- Job: holds a pivot's bronze bush in a scissor lift's arm.
- Each arm is a 100 x 50 x 5 mm steel tube, with a 50 mm round hole through both upright walls. The walls' outer faces are 50 mm apart.
- The bush is 36.07 mm outside and 58 mm long. It is pressed in and needs a 36 H7 seat, true after the arm is finished.
- Neighbouring arms run side by side, 60 mm between centre planes, with a 1.5 mm thrust washer between their hubs. At some pivots the hub sits in a fork 60 mm wide instead.
- Worst radial load is 29 kN, while the arm turns slowly through up to 91 degrees.
- Three per arm and eight arms per lift: 480 a year.

The side-by-side arms set the length. At 58 mm, two bosses leave a 2 mm gap for the 1.5 mm washer, and a boss in a fork has 1 mm on each side. It also stands 4 mm proud of the tube on both faces, which gives the weld a corner to fill.

The outside is 49.8 mm, so it drops into the 50 mm holes. The wall is 6.9 mm once the seat is reamed. In a fork, 29 kN would press evenly on the two tube walls, with 29,000 / (2 x 5 x 50) = 58 MPa. Between side-by-side arms the load crosses at the gap, 30 mm from the arm's middle, and leans on the nearer wall. The walls' middles are 45 mm apart, so that wall takes 29 x (30 + 22.5) / 45 = 33.8 kN. That is 33,800 / (5 x 50) = 135 MPa, still well under the 235 MPa at which even plain S235 yields.

I turn it from hollow S355 bar, which welds well to the arm and saves drilling out the middle 480 times a year. Welding pulls the bore out of round and out of line, so the seat is reamed to 36 H7 only afterwards. A bore turned to 36 mm at once would leave nothing to ream. So I turn it to only 35 mm before welding, with its mouths chamfered out to 37 mm; the last 1 mm is then bored true and reamed. That leaves a 0.5 mm chamfer at each mouth, which starts the bush. The outer edges have a 0.5 mm chamfer too.

The model, in FreeCAD:

```python
"""Boss."""

import FreeCAD as App
import Part
from FreeCAD import Vector

BOSS_D = 49.8
BOSS_L = 58
BUSH_SEAT = 36  # bored true and reamed to H7 after welding
ROUGH_BORE = 35  # as turned
EDGE = 0.5


def turned(*corners):
    """A body of revolution about Z, from its corners as (diameter, z)."""
    points = [Vector(d / 2, 0, z) for d, z in corners]
    profile = Part.Face(Part.makePolygon(points + points[:1]))
    return profile.revolve(Vector(0, 0, 0), Vector(0, 0, 1), 360)


# The mouths are chamfered deeper, so that the reamed seat keeps an edge of its own.
mouth, lead = BUSH_SEAT + 2 * EDGE, (BUSH_SEAT - ROUGH_BORE) / 2 + EDGE
result = turned((mouth, 0), (BOSS_D - 2 * EDGE, 0), (BOSS_D, EDGE), (BOSS_D, BOSS_L - EDGE), (BOSS_D - 2 * EDGE, BOSS_L),
                (mouth, BOSS_L), (ROUGH_BORE, BOSS_L - lead), (ROUGH_BORE, lead))
Part.show(result)
```
